This is the cross member at the ends of an underwater vehicle's frame. The same piece is used in three places, 15 a year.

Measure from its middle. Corner posts stand at both sides, with their inner faces 480 mm out. Two rails meet its one long face 230 mm either side of the middle. An M12 screw from the opposite face holds each, tightened to 17 kN, and nothing may stand out of that opposite face. The two faces are 60 mm apart, because brush arms are set from them.

Angles, brush arms and trim weights are fixed with M6 screws on lines 15 mm either side of each face's centre line, at places that we will still shift. The worst load is a brush that pushes up with 280 N, 260 mm from the middle and 280 mm ahead of the beam. It works in fresh and sea water.

Fixings that still move call for slots rather than drilled threads, so I take 60 × 60 aluminium profile with two M6 slots a side. It is sawn to 960 mm and fits between the posts.

The only machining is two M12 holes at ±230 mm. The profile has a void behind each face that reaches to 9.5 mm from the centre. A screw head on the face would press on the skin over that void. The counterbore is therefore 20 mm wide and 21 mm deep: it ends 9 mm from the centre, on the solid core, and the head lies well below the face. It also cuts the inner lips of that face's two slots over 14 mm, so an 18 mm long slot nut there must sit at least 17 mm along the beam from the hole's centre.

The brush twists the beam with 280 × 0.28 = 78 N m, but only 30 mm from a bolted rail, so little of the beam's length carries it. The ends need no threads, since the angles hold them to the posts.

CAD program (CadQuery, mm):

```python
"""End beam, from its middle. Its length lies along x, called AHEAD here, though in the vehicle it lies across; the screw heads sink in from +z."""

import cadquery as cq

BOTH = (-1, 1)  # the two sides of a middle
CLEAR = {3: 3.4, 4: 4.5, 5: 5.5, 6: 6.6, 8: 9, 10: 11, 12: 13, 20: 22}  # clearance holes
SEAT = {5: 9.5, 6: 11.5, 8: 15, 12: 20}  # counterbores for socket heads
BEAM, SLOT_OFF, SLOT_W, SLOT_LIP, SLOT_ROOM, SLOT_DEEP, CORE_D = 60, 15, 8.2, 2.5, 16, 9, 10.25
HALF = BEAM / 2
CORE_SINK = 21  # a core screw's head bears on the profile's solid middle
SIDE_Y = 510
INNER_Y = 230
CROSS_L = 2 * (SIDE_Y - HALF)

length = CROSS_L
sunk_upright = (-INNER_Y, INNER_Y)


def symmetric(*points):
    """The right half of an outline, and its mirror image, along the whole beam."""
    mirrored = [(-x, y) for x, y in reversed(points)]
    return cq.Workplane("YZ").polyline([*points, *mirrored]).close().extrude(length / 2, both=True)


lip, floor, room = HALF - SLOT_LIP, HALF - SLOT_DEEP, SLOT_ROOM / 2
slot = symmetric((room - 4, floor), (room, floor + 4), (room, lip), (SLOT_W / 2, lip), (SLOT_W / 2, HALF + 1))
void = symmetric((6, 9.5), (12, 15.5), (12, 18.5), (10, 18.5), (4.5, 24), (4.5, lip))

part = (
    cq.Workplane("XY")
    .box(length, BEAM, BEAM)
    .edges("|X")
    .fillet(2)
    .faces(">X")
    .workplane(origin=(0, 0, 0))
    .hole(CORE_D)
)
for turn in (0, 90, 180, 270):
    part = part.cut(void.rotate((0, 0, 0), (1, 0, 0), turn))
    for i in BOTH:
        part = part.cut(slot.translate((0, i * SLOT_OFF, 0)).rotate((0, 0, 0), (1, 0, 0), turn))

result = (
    part.copyWorkplane(cq.Workplane("XY", origin=(0, 0, HALF)))
    .pushPoints([(x, 0) for x in sunk_upright])
    .cboreHole(CLEAR[12], SEAT[12], CORE_SINK)
)
```
